The floor-standing base of a carton palletizing robot needs a top that ties its frame together and carries a lifting mast and a switchgear cabinet; 100 are needed a year, for dry halls. From the middle of the front edge (x back, y sideways, mm), the frame below has a nose plate at x = 0, a crossbar at x = 1,955, two 80 wide rails with outer faces at y = ±290, and bars tapped M16 at x = 850 and 1,280, y = ±98, for the mast, which brings up to 1,400 N m. On top sit the cabinet's plinths (M6 at x = 200, 700 and 1,220, y = ±148), its rear foot (M6 at x = 1,394.5, y = ±100) and a 300 W braking resistor that needs cooling (M5 at x = 421.5 and 618.5, y = 20), while conveyor leads pass down at x = 1,350, y = -20.

The frame fixes the outline at 1,955 x 580 mm, so thickness and holes are what is left to decide. I use one 10 mm S235 plate, laser-cut and welded to the frame.

- The mast's bolts pass through four 17.5 mm holes into the bars below. When the moment acts sideways, each sees 1,400 / (2 x 0.196) = 3.6 kN, and the plate is only clamped between mast and bar.
- Ten millimetres gives the M6 screws ten turns of thread, so nobody has to hold nuts under a low base.
- The eight M6 and two M5 threads are tapped in a jig after welding. Weld shrinkage then doesn't move them against the cabinet.
- The plate weighs 1.955 x 0.58 x 0.01 x 7,850 = 89 kg and spreads the resistor's heat.
- The leads get a 20 mm hole, wide enough for a grommet.

The plate has no other holes. Near the front, over the rails, nothing is fastened or passes through, and with the rails right below, holes there would only gather dirt.

The part in OpenSCAD (millimetres):

```openscad
// Deck.

$fn = 96;

DECK_T = 10;
BASE_W = 580;
CROSSBAR_X = 1955;
// the way of the conveyor's leads, under the deck and through the crossbar
LEAD_HOLE = 20;
LEAD_X = 1350;
LEAD_Y = -20;
PLINTH = 20;
PLINTH_BOLT_XS = [200, 700, 1220];
SHEET = 2;
CABINET_L = 1380;
CABINET_W = 320;
REAR_FOOT = 25;
HALF_W = CABINET_W / 2;
SOLE_BOLT_XS = [850, 1280];
SOLE_BOLT_Y = 98;
// the lift drive's braking resistor lies on the deck, which takes its heat
RESISTOR = [215, 60, 30];
RESISTOR_FOOT = [18, 2];
RESISTOR_AT = [520, 20];
CLEAR_M16 = 17.5;
SIDES = [-1, 1];

SOLE_BOLTS = [for (x = SOLE_BOLT_XS, s = SIDES) [x, s * SOLE_BOLT_Y]];
PLINTH_Y = HALF_W - SHEET - PLINTH / 2;
PLINTH_BOLTS = [for (x = PLINTH_BOLT_XS, s = SIDES) [x, s * PLINTH_Y]];
REAR_FOOT_SCREWS = [for (s = SIDES) [CABINET_L + REAR_FOOT / 2 + 2, s * 100]];
RESISTOR_SCREWS = [for (s = SIDES) RESISTOR_AT + [s * (RESISTOR[0] - RESISTOR_FOOT[0]) / 2, 0]];

module holes(points, d) {
    for (p = points)
        translate(p) circle(d = d);
}

module deck() {
    translate([0, 0, -DECK_T])
        linear_extrude(DECK_T)
            difference() {
                translate([0, -BASE_W / 2]) square([CROSSBAR_X, BASE_W]);
                holes(SOLE_BOLTS, CLEAR_M16);
                holes([[LEAD_X, LEAD_Y]], LEAD_HOLE);
                // tapped M6
                holes(concat(PLINTH_BOLTS, REAR_FOOT_SCREWS), 6);
                // tapped M5
                holes(RESISTOR_SCREWS, 5);
            }
}

deck();
```
